- Part of a heat sink for a 125 W server processor: the block of cooling surface in the middle of the base. Smaller blocks beside it share the heat.
- Base: nickel-plated copper, 108 mm along the air stream, 99 mm across.
- Spring towers 12.5 mm in diameter stand on the base, 33.5 mm to each side of the middle.
- A cover lies 22 mm above the base.
- Air arrives at up to 45 °C and about 3 m/s. It has already cooled another processor.
- The sled's mass is limited, so weight counts.
- 20,000 blocks a year.

Between the towers there are 54.5 mm. I fill 51.2 mm of them with 32 fins at 1.6 mm pitch, each as long as the base and 19 mm high. Their faces add up to 32 × 2 × 108 × 19 = 131,000 mm².

The fins are 0.3 mm aluminium 1050. With an assumed 50 W/m²K at the surface, such a fin is still about 85 % effective at this height, so copper would add weight for little gain. An extrusion can't reach 1.3 mm gaps at 19 mm depth economically. Folded strip can.

Each fin has a flange at the bottom and one at the top, as wide as the gap, and these set the pitch. The bottom flanges form a closed floor for soldering. The top flange is interrupted by 0.8 mm at four seams, where each fin locks to the next. The stack is nickel plated, as solder doesn't wet bare aluminium.

The 3 mm left below the cover lets some air pass over the fins.

The part in CadQuery (millimetres):

```python
"""Rear middle fins.

X runs along the air stream from the middle of the base, Y up from the base's top.
Z runs across the stream from the first fin; the middle of the base is at Z = 25.6.
"""

import cadquery as cq

SINK_L = 108
FIN_H = 19
FIN_T = 0.3
REAR_PITCH = 1.6
COUNT = 32
SEAMS = (-37, -12.5, 12.5, 37)
SEAM_GAP = 0.8

gap = REAR_PITCH - FIN_T
gap_centers = [k * REAR_PITCH + FIN_T + gap / 2 for k in range(COUNT)]

stack = cq.Workplane("XY").box(SINK_L, FIN_H, COUNT * REAR_PITCH, centered=(True, False, False))

# The air channels between the fins, open at the last fin
channels = (
    cq.Workplane("YZ", origin=(-SINK_L / 2, 0, 0))
    .pushPoints([(FIN_H / 2, z) for z in gap_centers])
    .rect(FIN_H - 2 * FIN_T, gap)
    .extrude(SINK_L)
)

# The seams in a fin's top flange, where it locks to the next fin
seams = (
    cq.Workplane("XZ", origin=(0, FIN_H, 0))
    .pushPoints([(x, z) for x in SEAMS for z in gap_centers])
    .rect(SEAM_GAP, gap)
    .extrude(FIN_T)
)

result = stack.cut(channels).cut(seams)
```
